- Visible lower front of a bench chiller, with a window onto the water level. Yearly need: 1,500.
- Datum: front face of a flat steel frame, on its centre line at bench level; x right, z up, mm.
- The frame is 1.2 thick and 208 wide. Screws of 2.9 x 8 come through it from behind at (±50, 45) and (±50, 248).
- A console begins at z = 262 and continues the same bow: 24 proud in the middle, 17 at x = ±85.
- A translucent tank rib, 25 wide, stands 16 forward of the frame, and the seam of the tank's lid 16.7 at z = 232. The level must be readable from z = 128 to 206.
- A decorative film, 59.5 wide and 0.5 thick, runs from z = 18 to 261.5. It has a 28.6 x 108.6 opening centred at z = 178.
- It encloses electrical equipment, so it must not feed a flame. Indoor use, wiped clean.

A bowed shell with hidden screws suits injection moulding, and 1,500 a year can carry one plain two-part mould. ABS V0 meets the flame demand. The wall is 2.5 and the draft 1°.

The shell is 170 wide and ends at z = 261.6, 0.4 below the console. A square top end would drag in the mould, where it runs up to 23 deep. So it leans 1°, from z = 261.6 at the front to 261.2 at the frame, where the gap grows to 0.8. The core half forms it, since the shell gets shorter toward the frame. The film lies in a groove whose floor is 20.5 proud, so its edges are sheltered. Behind this floor the inner face is 18 proud, which leaves 2 in front of the tank rib and 1.3 in front of the lid's seam.

The window is about 22.6 x 78.6 at the inner face and widens outward with the draft. Round it a 28 x 108 bezel rises 1 mm through the film's opening and hides the cut edge.

Four 5.8 bosses reach back to the frame, so the screws pull against posts and do not bend the shell. Their 2.35 pilot holes run 18.7 deep. That leaves 2.9 of plastic under the visible face, close to the general wall, which limits sink marks.

The part in FreeCAD (millimetres):

```python
"""Front panel, lying face up: y here is the brief's z, and z points forward from the frame's front face."""

import math

import FreeCAD as App
import Part
from FreeCAD import Vector

WALL, DRAFT, FRONT_W, EDGE_PROUD, MID_PROUD = 2.5, 1, 170, 17, 24
FRONT_LOW, FRONT_TOP = 14, 262
STRIP_W = 60
STRIP_FLOOR = 20.5
WINDOW, WINDOW_Z, BEZEL, BEZEL_Z = (22, 78), 167, (28, 108), 178
FRONT_BOSSES, FRONT_BOSS_H = [(x, z) for x in (-50, 50) for z in (45, 248)], 20
SLOPE = math.tan(math.radians(DRAFT))


def pilots(places, d, depth):
    """Drafted holes for thread-forming screws that come from below."""
    return [Part.makeCone(d / 2, d / 2 - depth / 100, depth, Vector(x, y, 0)) for x, y in places]


def bowed_plan(inset):
    """The bow of the front, seen along y."""
    rise = MID_PROUD - EDGE_PROUD
    radius = (FRONT_W ** 2 / 4 + rise ** 2) / (2 * rise)
    circle = Part.Circle(Vector(0, 0, MID_PROUD - radius), Vector(0, 1, 0), radius - inset)
    return Part.Face(Part.Wire(circle.toShape()))


def rectangle(width, low, high, z):
    """Wire of a level rectangle between two y values."""
    x = width / 2
    return Part.makePolygon([
        Vector(-x, low, z), Vector(x, low, z), Vector(x, high, z), Vector(-x, high, z), Vector(-x, low, z),
    ])


def rounded_rectangle(width, height, radius, y, z):
    """Wire of a level rectangle with round corners, centred on x = 0."""
    dx, dy = width / 2 - radius, height / 2 - radius
    arcs = []
    for i, (sx, sy) in enumerate([(1, 1), (-1, 1), (-1, -1), (1, -1)]):
        circle = Part.Circle(Vector(sx * dx, y + sy * dy, z), Vector(0, 0, 1), radius)
        arcs.append(Part.ArcOfCircle(circle, i * math.pi / 2, (i + 1) * math.pi / 2))
    edges = []
    for i, arc in enumerate(arcs):
        edges.append(arc.toShape())
        edges.append(Part.LineSegment(arc.EndPoint, arcs[(i + 1) % 4].StartPoint).toShape())
    return Part.Wire(edges)


def front_form(inset):
    """Outside (inset 0) or hollow of the front panel, face up."""
    width, low = FRONT_W - 2 * inset, FRONT_LOW + inset
    height = MID_PROUD + 1
    shrink = height * SLOPE
    form = Part.makeLoft([
        rectangle(width, low, low + FRONT_TOP, 0),
        rectangle(width - 2 * shrink, low + shrink, low + FRONT_TOP - shrink, height),
    ], True, True)
    form = form.common(bowed_plan(inset).extrude(Vector(0, FRONT_TOP - 0.4, 0)))

    floor = STRIP_FLOOR - inset
    x_top = (STRIP_W + 2 * inset + 1) / 2
    x_floor = x_top - 5 / math.tan(math.radians(85))
    strip = Part.Face(Part.makePolygon([
        Vector(-x_floor, 0, floor), Vector(x_floor, 0, floor),
        Vector(x_top, 0, floor + 5), Vector(-x_top, 0, floor + 5), Vector(-x_floor, 0, floor),
    ]))
    form = form.cut(strip.extrude(Vector(0, FRONT_TOP, 0))).removeSplitter()

    edges = [e for e in form.Edges
             if e.Length > 200 and abs(e.CenterOfMass.x) > 60 and e.CenterOfMass.z > 1]
    return form.makeFillet(3 - inset, edges)


panel = front_form(0).cut(front_form(WALL))

bosses = [Part.makeCone(2.9, 2.9 + FRONT_BOSS_H * SLOPE, FRONT_BOSS_H, Vector(x, y, 0))
          for x, y in FRONT_BOSSES]
panel = panel.multiFuse(bosses).removeSplitter()
panel = panel.cut(Part.makeCompound(pilots(FRONT_BOSSES, 2.35, FRONT_BOSS_H - 1.3)))

bezel = Part.Face(rounded_rectangle(*BEZEL, 2, BEZEL_Z, STRIP_FLOOR)).extrude(Vector(0, 0, 1))
panel = panel.fuse(bezel).removeSplitter()

grow = MID_PROUD * SLOPE
window = Part.makeLoft([
    rounded_rectangle(*WINDOW, 4, WINDOW_Z, 0),
    rounded_rectangle(WINDOW[0] + 2 * grow, WINDOW[1] + 2 * grow, 4 + grow, WINDOW_Z, MID_PROUD),
], True, True)
panel = panel.cut(window)

# The top end gets its draft toward the frame, since the core half forms it.
top = FRONT_TOP - 0.4
beyond = Part.Face(Part.makePolygon([
    Vector(-FRONT_W, top, MID_PROUD), Vector(-FRONT_W, top - MID_PROUD * SLOPE, 0),
    Vector(-FRONT_W, FRONT_TOP, 0), Vector(-FRONT_W, FRONT_TOP, MID_PROUD), Vector(-FRONT_W, top, MID_PROUD),
]))
panel = panel.cut(beyond.extrude(Vector(2 * FRONT_W, 0, 0)))

result = panel.removeSplitter()
Part.show(result)
```
